Users switch a drone's battery on through this small button, which passes their push to a switch inside the case.

Datum: the button's axis, z = 0 on the switch's plunger at rest, z outward; mm.
- Plunger: 1.8 in diameter. It clicks at 1.6 N and moves 0.2.
- Case wall: inner face at z 2.2, outer face at z 3.3, with a 4.1 hole. A guard ring round the hole ends at z 4.3.
- Lights beside it leave a radius of 3.9 behind the wall.
- It must never hold the switch down by itself, nor fall out, and must not be pressed by things in a bag.
- The case closes round it in two halves that meet on its axis.
- 60,000 a year, outdoors.

The button is one turned shape in ABS, injection moulded and parted at its flange.

A stem 2.2 mm across meets the 1.8 mm plunger and covers it fully. The flange is 5.6 mm across, wider than the 4.1 mm hole, so the button cannot fall out. It is laid in before the case closes. The flange's outer face is at z 1.75, which leaves 0.45 mm to the wall. That play keeps the wall from pressing the switch when parts vary.

The cap is 3.8 mm across, with 0.15 mm of gap all round. It ends at z 3.25, some 1.05 mm below the guard ring's edge, so a flat object in a bag rests on the ring. The price is that a broad fingertip may not reach it and a nail may be needed; this is to be tested with users.

The part in build123d (millimetres):

```python
"""Power button."""

import math
from build123d import *

THIN = 1.1
CASE_L = 92
CASE_WALL = THIN
GAUGE_Y = 86.2


def contour(corners, z=0.0, inset=0.0):
    """The closed wire round corners (x, y, radius), moved inward by inset."""
    if sum(a[0] * b[1] - a[1] * b[0] for a, b in zip(corners, [*corners[1:], corners[0]])) < 0:
        corners = corners[::-1]
    points, turns = [Vector(x, y, z) for x, y, _ in corners], []
    for k, point in enumerate(points):
        a, b = (point - points[k - 1]).normalized(), (points[(k + 1) % len(points)] - point).normalized()
        turn = math.atan2(a.cross(b).Z, a.dot(b))
        point += Vector(-a.Y - b.Y, a.X + b.X) * (inset / (1 + a.dot(b)))
        r = corners[k][2] and max(corners[k][2] - math.copysign(1, turn) * inset, 0.2)
        reach = r * math.tan(abs(turn) / 2)
        turns.append((point - a * reach, r and point + (b - a).normalized() * (r / math.cos(turn / 2) - r), point + b * reach))
    edges = []
    for (start, middle, end), (following, _, _) in zip(turns, [*turns[1:], turns[0]]):
        if isinstance(middle, Vector):
            edges.append(Edge.make_three_point_arc(start, middle, end))
        edges.append(Edge.make_line(end, following))
    return Wire(edges)


def turned(profile, at=(0, 0)):
    """A solid of revolution about z from corners (radius, z) or (radius, z, corner radius)."""
    section = Face(Plane.XZ * contour([(*corner, 0)[:3] for corner in profile]))
    return Pos(*at) * Solid.revolve(section, 360, Axis.Z)


BUTTON_D = 3.8
BUTTON_PLAY = 0.45
SWITCH_H = 2.5

wall = CASE_L - CASE_WALL - GAUGE_Y - SWITCH_H - BUTTON_PLAY
with BuildPart() as part:
    add(turned([(0, 0), (1.1, 0), (1.15, wall - 1), (2.8, wall - 1), (2.8, wall), (BUTTON_D / 2, wall), (BUTTON_D / 2, wall + 1.5, 0.4), (0, wall + 1.5)]))

result = part.part
```
